Hold a small stepper motor that turns a photometer's filter wheel, with its shaft level and 24.5 mm above the optical bed. The motor weighs 50 g and is 20 mm square and 30 mm long, with a centring boss 15 mm across and 1.5 mm high and four M2 threads, 3 mm deep, in a 16 mm square; the wheel's hub ends 4.5 mm in front of the motor's face, and a light beam about 4 mm wide passes parallel to the shaft, 17 mm to one side. The bed has two M3 threads 14 mm apart, 10.5 mm behind the motor's face and under its body, a cover stands 50 mm above the bed, the space must stay dark, and 1,500 instruments a year are built for rooms at 5 to 40 °C.

The load is only half a newton of motor, so a bent angle of 1.5 mm 5052 aluminium will do. Laser cutting makes the outline and all the holes in one step, and black anodising keeps reflections down.

The thickness matches the motor's boss, which sits flush in a 15.3 mm hole and centres the motor. M2 × 4 screws then reach 2.5 mm into the 3 mm deep threads. Their heads stand 1.6 mm proud of the sheet and end 1.4 mm short of the plane where the wheel's hub ends.

The upright is 24 mm wide, which gives the motor's screws 4 mm to the edge. Its side stays 5 mm from the beam's axis, and the beam needs about 2 mm there. At 37 mm high it ends 4.5 mm above the upper screws.

The 18 mm foot runs back under the motor, where the bed's threads are. It has two 3.4 mm holes and is screwed down before the motor goes on.

CAD program (FreeCAD, mm):

```python
"""Filter bracket."""

import math

import FreeCAD as App
import Part
from FreeCAD import Vector


def square(pitch, centre=(0, 0)):
    return [(centre[0] + i * pitch / 2, centre[1] + j * pitch / 2) for j in (-1, 1) for i in (-1, 1)]


SEAM = 74
BEAM_Z = 98.5
SHEET = 1.5
BEAM_H = BEAM_Z - SEAM
FOOT_L = 18
FOOT_HOLES = [(12, -7), (12, 7)]


def holes(shape, places, d, z0, z1, on=App.Placement()):
    tools = []
    for x, y in places:
        tool = Part.makeCylinder(d / 2, z1 - z0, Vector(x, y, z0))
        tools.append(tool.transformed(on.toMatrix()))
    return shape.cut(tools)


# x along y, y along z, normal +x
SIDE = App.Placement(Vector(0, 0, 0), App.Rotation(Vector(1, 1, 1), 120))
BEAM = [(0, BEAM_H)]


def bracket(t=SHEET, width=30, height=40):
    """An angle with its upright's outer face at x = 0 and its foot toward +x."""
    def point(x, z):
        return Vector(x, -width / 2, z)

    c = 2 * t  # centre of the bend in x and z, with an inner radius of t
    outer = c - c * math.sqrt(0.5)
    inner = c - t * math.sqrt(0.5)
    profile = Part.Wire([
        Part.makeLine(point(FOOT_L, 0), point(c, 0)),
        Part.Arc(point(c, 0), point(outer, outer), point(0, c)).toShape(),
        Part.makeLine(point(0, c), point(0, height)),
        Part.makeLine(point(0, height), point(t, height)),
        Part.makeLine(point(t, height), point(t, c)),
        Part.Arc(point(t, c), point(inner, inner), point(c, t)).toShape(),
        Part.makeLine(point(c, t), point(FOOT_L, t)),
        Part.makeLine(point(FOOT_L, t), point(FOOT_L, 0)),
    ])
    strip = Part.Face(profile).extrude(Vector(0, width, 0))
    return holes(strip, FOOT_HOLES, 3.4, 0, t)


p = bracket(width=24, height=37)
p = holes(p, BEAM, 15.3, 0, SHEET, on=SIDE)
p = holes(p, square(16, BEAM[0]), 2.4, 0, SHEET, on=SIDE)  # NEMA 8

result = p
Part.show(result)
```
